This tube houses a solenoid's armature, holds the oil in, and leads magnetic flux from the coil's outer end into the armature.

Take the inner end as datum. There it joins a non-magnetic ring, 32 outside and 23 inside, whose end is hollowed: 30 mm at the rim, narrowing to 25 over 3 mm, with flat rims 1 mm wide. At the outer end a steel plug closes it. The plug's inner face lies at 33.1 mm. Its spigot is 22.95 in diameter and 4 long, and behind it a shoulder slopes back from 24.5 mm diameter to 32 over 1 mm.

Oil pressure reaches 210 bar. The coil, with a bore of 32.3, must slide over everything. The armature is 22.6 in diameter and runs in a 0.15 mm liner. We need 100,000 a year, and the joints must never be opened.

Flux has to cross the wall, so the tube is magnetic: mild steel S235, which also brazes and welds well. I turn it from tube.

An outside of 32 leaves the coil 0.3 mm of play. With a 23 mm bore the wall is 4.5 mm. It offers 389 mm² to the flux, close to the 401 of a solid 22.6 mm armature, and its hoop stress at 210 bar is 66 N/mm².

The inner end is a cone from 25 to 30 mm over 3 mm, which centres itself in the ring for brazing. The outer end lies at 37.1 mm, level with the root of the plug's shoulder. It slopes back by 1 mm, so tube and plug form a narrow V that a weld can fill through the whole wall.

A 0.3 mm lead-in guides the plug's spigot. The bore is finished in line with its neighbours after brazing, so the liner meets no steps.

The part in FreeCAD (millimetres):

```python
"""Guide tube."""

from math import radians, tan

import FreeCAD as App
import Part
from FreeCAD import Vector

STROKE = 3.5
LEAD_IN = 0.3
TUBE_D, TUBE_BORE = 32, 23  # the end plug is threaded M32 x 1.5
POLE_Z = 26
CONE_L, CONE_LAND = 2.1, 1  # depth of the hollow that the armature enters, in the steel core at the ring's far end, and width of the flat rims
RING_L, SCARF_L = 12, 3  # a short ring, which the solid core props against the pressure
SHIM_T = 0.2
ARMATURE_L = 33.5
FREE_TRAVEL = STROKE + 0.5  # behind the armature
PLUG_SPIGOT, WELD_BEVEL, WELD_ROOT_D = 4, 1, TUBE_BORE + 1.5  # a narrow V through the wall, its root fused into the spigot
ARMATURE_Z = POLE_Z + STROKE + SHIM_T
PLUG_Z = ARMATURE_Z + ARMATURE_L + FREE_TRAVEL
RING_Z = POLE_Z + CONE_L - SCARF_L
SCARF_TIP, SCARF_RIM = TUBE_BORE + 2 * CONE_LAND, TUBE_D - 2 * CONE_LAND
GUIDE_Z = RING_Z + RING_L - SCARF_L
GUIDE_L = PLUG_Z + PLUG_SPIGOT - GUIDE_Z


def lean(height, angle):
    return height * tan(radians(angle))


def turned(*profile):
    """Revolves a closed profile of (diameter, z) about the z axis."""
    points = [Vector(d / 2, 0, z) for d, z in profile]
    face = Part.Face(Part.makePolygon(points + points[:1]))
    return face.revolve(Vector(0, 0, 0), Vector(0, 0, 1), 360)


tube = turned((TUBE_BORE, 0), (SCARF_TIP, 0), (SCARF_RIM, SCARF_L), (TUBE_D, SCARF_L), (TUBE_D, GUIDE_L - WELD_BEVEL),
              (WELD_ROOT_D, GUIDE_L), (TUBE_BORE + 2 * LEAD_IN, GUIDE_L), (TUBE_BORE, GUIDE_L - lean(LEAD_IN, 60)))

result = tube
Part.show(result)
```
